This part carries a servo motor on the machine and holds the shaft's front bearing. Distances run rearward from the flange face.
- Machine side: 130 mm square flange, pilot 110 h7 standing 6 mm forward, four 9 mm holes on a 145 mm circle for M8 cap screws put in from behind. Nothing else stands proud of the flange face.
- Motor body: joint face at 18.5 mm, bore 116 mm, M6 threads at radius 68.5 mm (34°, 124°, 214°, 304°), a 4 mm dowel standing out 4 mm at 236°. The joint must keep out water jets.
- Bearing 62 × 16 mm from 12.5 mm, its outer ring held both ways. Shaft seal 47 × 5 mm from 2.5 mm, pressed in from the front.
- A circlip on the shaft, from 11 to 12.5 mm, holds the bearing's inner ring. It turns 38.6 mm across its lugs, and goes on from the front before the seal, opened to 40 mm.
- Windings begin at 27 mm outside radius 39 mm; the rotor begins at 36 mm.
- Loads: 720 N radial and 227 N axial, forward, at the bearing, 28.7 N m at the flange.
- 20,000 a year.

The screw ears are solid through 18.5 mm, too thick to fill soundly in our pressure dies. I pour the shield in A356 in a gravity die, with 1.1 mm of stock, and turn it from both sides.

The bearing sits in a hub 70 mm across that reaches 34 mm back, inside the windings and just short of the rotor. A shoulder 3 mm wide stops the outer ring in front, and a circlip groove locks it behind. A lip with a 42 mm bore separates bearing and seal, so each has its own stop.

Behind the pilot the casting is hollowed to a web, and six 4 mm ribs tie the hub to the rim. The spigot carries an O-ring groove 1.2 mm deep.

The M6 heads sink into seats 6.5 mm deep, 0.5 mm below the flange face. A shallow groove round the pilot's foot clears the edge of the machine's bore, so the flange seats flat. Edges that a hand meets are chamfered 0.3 mm.

The part in build123d (millimetres):

```python
"""Front shield."""

from math import cos, dist, radians, sin
from build123d import *

HOUSING_X = 18.5
SEAL_X = 2.5
FRONT_BEARING_X = 12.5
FLANGE, FLANGE_T, FLANGE_R = 130, 11.5, 13
MOUNT_PCD, MOUNT_D = 145, 9
PILOT_D, PILOT_H, RELIEF_W, RELIEF_DEPTH = 109.98, 6, 2.5, 0.3
FLAT_W, RECESS_BEVEL, EDGE_R = 86, 6.5, 3
EDGE_BREAK = 0.3  # chamfer on the cut edges that a hand meets
BOLT_R, BOLT_ANGLES = 68.5, (34, 124, 214, 304)
BOLT_SEAT_D = 11
FRONT_SEAT_DEPTH = 6.5
FRONT_BORE = 116
SPIGOT_L = 4
SPIGOT_PLAY = 0.04
GLAND_W = 2
GLAND_DEPTH = 1.2
GLAND_LAND = 0.9
DOWEL_D = 4
DOWEL_L = 10
DOWEL_ANGLE = 236
DOWEL_PLAY = 0.2
LEAD_IN = 0.5
STOCK = 0.5
DRAFT = 1
BLEND = 0.8
POUR_STOCK = 1.1  # the front shield's solid ears are poured in a gravity die, which takes more stock
CLEAR = {2: 2.2, 3: 3.4, 4: 4.5, 6: 6.6}
FRONT_BEARING = (30, 62, 16)
SEAL = (28, 47, 5)
COLLAR_X, FRONT_HUB_X, FRONT_HUB_D = FRONT_BEARING_X + FRONT_BEARING[2], 34, 70
BORE_CLIP = (65, 2.15, 2)


def polar(r, angle):
    return r * cos(radians(angle)), r * sin(radians(angle))


def ring_of(r, angles):
    return [polar(r, a) for a in angles]


def spigot(bore, root, way):
    """Profile of a spigot with its O-ring groove, from the tip to the root."""
    r, floor = (bore - SPIGOT_PLAY) / 2, bore / 2 - GLAND_DEPTH
    points = [(r - 0.4, SPIGOT_L), (r, SPIGOT_L - 0.4), (r, GLAND_LAND + GLAND_W), (floor, GLAND_LAND + GLAND_W), (floor, GLAND_LAND), (r, GLAND_LAND), (r, 0)]
    return [(x, root + way * z) for x, z in points]


def seat(d, mouth, floor):
    """Profile of a bore with its lead-in, from the mouth to the floor."""
    return [(d / 2 + LEAD_IN, mouth), (d / 2, mouth + (LEAD_IN if floor > mouth else -LEAD_IN)), (d / 2, floor)]


MOUNTS, BOLTS, DOWEL = ring_of(MOUNT_PCD / 2, range(45, 360, 90)), ring_of(BOLT_R, BOLT_ANGLES), polar(BOLT_R, DOWEL_ANGLE)
PILOT_RINGS = [(28.5, 49.8, 1.5), (33.5, 43.3, 3)]  # recesses in the pilot's face, as (inner and outer radius, depth)
PILOT_LIPS = [(r, sunk - PILOT_H) for ring, sunk in zip(PILOT_RINGS, (0, PILOT_RINGS[0][2])) for r in ring[:2]]
PILOT = [(PILOT_D / 2 - LEAD_IN, -PILOT_H), (PILOT_D / 2, LEAD_IN - PILOT_H), (PILOT_D / 2, 0)]
LIP_D = 42
SEAL_SEAT = [*seat(SEAL[1], -PILOT_H, SEAL_X + SEAL[2]), (LIP_D / 2, SEAL_X + SEAL[2])]
FRONT_SEAT = [*seat(FRONT_BEARING[1], FRONT_HUB_X, FRONT_BEARING_X), (28, FRONT_BEARING_X), (28, FRONT_BEARING_X - STOCK), (LIP_D / 2, FRONT_BEARING_X - STOCK)]


def section(points, blend=0):
    """The half section of a turned shape; blend rounds its inside corners."""
    with BuildSketch(Plane.XZ, mode=Mode.PRIVATE) as sketch:
        with BuildLine():
            Polyline(*points, close=True)
        make_face()
        if blend:
            corners = [Vector(p) for p in points]
            hollow = [b for a, b, c in zip(corners, corners[1:], corners[2:])
                      if not sketch.face().is_inside(b + 0.1 * ((a - b).normalized() + (c - b).normalized()).normalized())]
            fillet([sketch.vertices().sort_by_distance(b)[0] for b in hollow], blend)
    return sketch.sketch


def circles(plane, points, d):
    with BuildSketch(plane, mode=Mode.PRIVATE) as sketch:
        with Locations(*points):
            Circle(d / 2)
    return sketch.sketch


def holes(plane, points, d, depth):
    """Cuts holes from a plane, along its normal; a negative depth goes against it."""
    extrude(circles(plane, points, d), amount=depth, mode=Mode.SUBTRACT)


def level(z):
    return Plane.XY.offset(z)


def groove(d, other_d, z, width):
    """Cuts a ring between two diameters, from z on."""
    revolve(section([(d / 2, z), (other_d / 2, z), (other_d / 2, z + width), (d / 2, z + width)]), Axis.Z, mode=Mode.SUBTRACT)


def face_on(piece, plane):
    """The largest face of a piece that lies in a plane."""
    return piece.faces().filter_by(plane).filter_by(lambda face: plane.contains(face.center(), 0.001)).sort_by(SortBy.AREA)[-1]


def body_outline(plane=Plane.XY):
    """The square with recessed corners that housing and shields share."""
    with BuildSketch(plane, mode=Mode.PRIVATE) as sketch:
        Rectangle(FLANGE, FLAT_W)
        Rectangle(FLAT_W, FLANGE)
        chamfer(sketch.vertices().sort_by_distance((0, 0, 0))[:4], RECESS_BEVEL)
        fillet(sketch.vertices(), EDGE_R)
    return sketch.sketch


def front_shield_casting():
    face, joint, tip, hub = -POUR_STOCK, HOUSING_X + POUR_STOCK, HOUSING_X + SPIGOT_L + POUR_STOCK, FRONT_HUB_X + POUR_STOCK
    floor, lip = FRONT_BEARING_X + POUR_STOCK, SEAL_SEAT[-1][1] - POUR_STOCK
    with BuildPart() as casting:
        with BuildSketch(level(face)):
            RectangleRounded(FLANGE, FLANGE, FLANGE_R)
        extrude(amount=FLANGE_T - face, taper=DRAFT)
        extrude(body_outline(level(face)), amount=joint - face, taper=DRAFT)
        holes(level(face), [(0, 0)], 111, tip)
        # Pilot, spigot, dished web and bearing hub
        revolve(section([(22.4, face - PILOT_H), (56.1, face - PILOT_H), (56.4, 1), (59.3, 1), (59.1, tip), (55, tip), (54.2, 5), (49.5, 0.5), (37, 0.5), (35.7, 2),
                         (FRONT_HUB_D / 2, hub), (29.9, hub), (29.2, floor), (19.9, floor), (19.6, lip), (21.8, lip)], BLEND), Axis.Z)
        with BuildSketch(level(0)):  # ribs
            with PolarLocations(44.5, 6, 30):
                Rectangle(23, 4)
        extrude(amount=HOUSING_X - 2, taper=2)
        extrude(circles(level(face), BOLTS, BOLT_SEAT_D - 2.2), amount=FRONT_SEAT_DEPTH, taper=4, mode=Mode.SUBTRACT)
    return casting.part


casting = front_shield_casting()
with BuildPart() as shield:
    add(casting)
    split(bisect_by=level(-PILOT_H), keep=Keep.TOP)
    with BuildSketch(Plane.XZ):
        for inner, outer, depth in PILOT_RINGS:
            with Locations(((inner + outer) / 2, -PILOT_H)):
                RectangleRounded(outer - inner, 2 * depth, BLEND)
    revolve(axis=Axis.Z, mode=Mode.SUBTRACT)
    revolve(section([*PILOT, (FLANGE, 0), (FLANGE, -PILOT_H)]), Axis.Z, mode=Mode.SUBTRACT)
    groove(PILOT_D, PILOT_D + 2 * RELIEF_W, 0, RELIEF_DEPTH)
    revolve(section([(50, FRONT_HUB_X), (50, HOUSING_X + SPIGOT_L), *spigot(FRONT_BORE, HOUSING_X, 1), (FLANGE, HOUSING_X), (FLANGE, FRONT_HUB_X)]),
            Axis.Z, mode=Mode.SUBTRACT)
    revolve(section([(0, -PILOT_H), *SEAL_SEAT, *FRONT_SEAT[::-1], (0, FRONT_HUB_X)]), Axis.Z, mode=Mode.SUBTRACT)
    groove(FRONT_BEARING[1], BORE_CLIP[0], COLLAR_X, BORE_CLIP[1])
    split(bisect_by=level(FRONT_HUB_X), keep=Keep.BOTTOM)
    holes(Plane.XY, MOUNTS, MOUNT_D, FLANGE_T)
    holes(Plane.XY, BOLTS, CLEAR[6], HOUSING_X)
    holes(Plane.XY, BOLTS, BOLT_SEAT_D, FRONT_SEAT_DEPTH)
    holes(level(HOUSING_X), [DOWEL], DOWEL_D + DOWEL_PLAY, -DOWEL_L / 2)
    for z in (0, HOUSING_X):
        chamfer(face_on(shield, level(z)).outer_wire().edges(), EDGE_BREAK)
    mouths = [*PILOT_LIPS, (BOLT_SEAT_D / 2, 0), (MOUNT_D / 2, 0), (MOUNT_D / 2, FLANGE_T)]
    chamfer([e for e in shield.edges().filter_by(GeomType.CIRCLE) if any(dist((e.radius, e.arc_center.Z), mouth) < 0.01 for mouth in mouths)], EDGE_BREAK)

result = shield.part
```
